Motors hang upside down under a quadcopter's plate, with their windings open at the top. This cover shields them from dirt; 8,000 a year.

Datum: motor axis, heights measured down from the plate's underside, in mm.
- The motor base stands on the plate by four bosses, 3.4 diameter, on a 12 circle. Between the bosses a gap of 0.7 is free. The base is 15.6 across, from 0.7 to 3.2 down, with a scallop of 4 radius, centred 9.3 from the axis, midway between each two bosses.
- The plate covers the scallop where the wires leave. Over the other three it ends about 5.6 from the axis, and they are open to the sky.
- The screws through these bosses must clamp metal only.
- On the axis a turning screw head, 3.2 across, comes up to 0.8 down at its highest.
- Windings reach 9 radius, 5.4 down.
- The rotor's ring, 23 bore and 24.8 outside, starts 5.7 down and must never be touched.
- Three 1.3 wires leave side by side at 1.4 pitch, midway between two bosses.
- No extra fasteners.

The free 0.7 gap under the plate can hold the cover without any fastener of its own. A web 0.6 thick, within 0.05 either way, lies in it, with 3.6 holes that let the bosses through to the plate. So the screws clamp metal and merely trap the web. A web of the full 0.7 would have no play: moulded only 0.05 too thick, it would hold the bosses off the plate and take the screws' force itself. This one rests on the base and can lift by 0.05 to 0.15, away from the rotor's ring.

A 6 mm hole in the middle clears the turning screw head. Solid web would lie only 0.1 above it, too little for a head that spins.

From the web a curved cone widens from 8.9 to 11.35 radius and ends 4.8 down. That puts it outside the windings and 0.9 above the rotor's ring, so an open gap remains there for air, and for some fine dust. A notch 5 wide lets the three wires out, which take 4.1. The shape is thin and flares one way, so it is injection moulded in PA6 and leaves the tool without slides.

Three of the base's scallops lie partly beyond the plate's edge, open to the sky. A bare cross between the bosses would leave an opening of about 2.4 by 6.6 over each, straight above the windings. So the web closes these three out to 8.6 radius, where it runs into the cone. The fourth stays open for the wires, under the plate, and air keeps the gap above the ring.

CAD program (CadQuery, mm):

```python
"""Dust cover, on the motor's axis. Here z points up, and the plate's underside is at z = 30."""

import cadquery as cq

PLATE_Z = 30
MOTOR_BOLT_R = 6  # four M2 on a 12 mm circle
BOSS_D, BOSS_H = 3.4, 0.7  # the base stands on the plate by four bosses, through the dust cover's web
WEB_T, WEB_W = 0.6, 5.6  # thickness within 0.05 either way, so that the screws never clamp the web
BASE_Z = PLATE_Z - BOSS_H
DUST_Z, DUST_TOP = 25.2, 29.6


def dust_cover_notch():
    """The way out for the three wires."""
    return (
        cq.Workplane("YZ", origin=(7.4, 0, 0))
        .polyline([(-2.5, 27.6), (2.5, 27.6), (2.7, PLATE_Z), (-2.7, PLATE_Z)])
        .close()
        .extrude(4)
        .rotate((0, 0, 0), (0, 0, 1), 45)
    )


cone = (
    cq.Workplane("XZ")
    .moveTo(8.9, DUST_TOP)
    .threePointArc((9.6, 28), (11.3, 26))
    .lineTo(11.35, DUST_Z)
    .lineTo(10.5, DUST_Z)
    .lineTo(10.45, 25.8)
    .threePointArc((8.9, 27.5), (8, DUST_TOP))
    .close()
    .revolve(360, (0, 0, 0), (0, 1, 0))
)

# the web that lies between motor and plate
web_outline = (
    cq.Sketch()
    .rect(20, WEB_W)
    .rect(WEB_W, 20)
    .push([(-5, 5), (-5, -5), (5, -5)])  # closed over three scallops; the wires leave by the fourth
    .rect(10, 10)
    .reset()
    .circle(4.8)
    .clean()
    .circle(8.6, mode="i")
    .circle(3, mode="s")
    .parray(MOTOR_BOLT_R, 0, 360, 4)
    .circle(BOSS_D / 2 + 0.1, mode="s")
    .reset()
)
web = cq.Workplane("XY", origin=(0, 0, BASE_Z)).placeSketch(web_outline).extrude(WEB_T)

result = cone.union(web).cut(dust_cover_notch())
```
